- Stand-off for the mounting plate in a control cabinet. Four carry the plate with all its devices.
- Datum: the inner face of the cabinet's rear wall, 2 mm steel sheet with a 14 mm hole at each place. The part is joined to this wall for good.
- The plate's rear face is 14 mm in front of the datum. The plate is 4 mm thick, with 9 mm holes for M8 × 20 screws that are driven from the front.
- Rivet nuts stand out 8 mm behind the plate and mustn't touch the wall.
- The wall's outer face lies against the machine's frame, so nothing may stand out there.
- Load: plate and devices weigh about 35 kg, so 35 × 9.81 / 4 = 86 N on each, downward.
- 160 a year; dry indoor air.

The wall is too thin for an M8 thread and must stay flat outside, so the thread goes into a round boss on the inside. It is 14 mm long, which sets the plate's distance and leaves 6 mm between the rivet nuts and the wall.

A pilot, 13.7 mm across and 2 mm long, drops into the wall's 14 mm hole. It holds the boss in place for welding to within 0.15 mm of centre, well inside the 0.5 mm play of the screws in the plate, and ends flush with the outer face.

The M8 thread runs through boss and pilot, 16 mm in all. A 20 mm screw has just 16 mm left behind the 4 mm plate, so it uses the whole thread but has nothing to spare: at its upper length limit, 20.42 mm, it stands out by 0.4 mm. The screws must therefore be changed to M8 × 16, which hold in 12 mm of thread and end 4 mm short of the wall's outer face.

The boss is 25 mm across. That gives a shoulder 5.5 mm wide round the wall's hole. It is turned, tapped and parted off S235 bright bar, one after another, and S235 welds to the sheet.

The model, in OpenSCAD:

```openscad
// Panel boss.

$fn = 96;

SHEET = 2;  // the cabinet's wall
BASE_W = 985;
BODY_W = 660;  // width of the machine's frame, behind the cabinet
BODY_Y = BASE_W - BODY_W;
CAB_W = BODY_Y;
PANEL_Y = 305;
PANEL_T = 4;
BOSS_D = 25;
BOSS_PILOT = 14;
BOSS_H = CAB_W - SHEET - PANEL_Y - PANEL_T;
BORE_D = 8;
eps = 0.01;

module panel_boss() {
    difference() {
        union() {
            cylinder(d = BOSS_D, h = BOSS_H);
            // locates it for welding
            translate([0, 0, -SHEET])
                cylinder(d = BOSS_PILOT - 0.3, h = SHEET + eps);
        }
        translate([0, 0, -SHEET - eps])
            cylinder(d = BORE_D, h = SHEET + BOSS_H + 2 * eps);
    }
}

panel_boss();
```
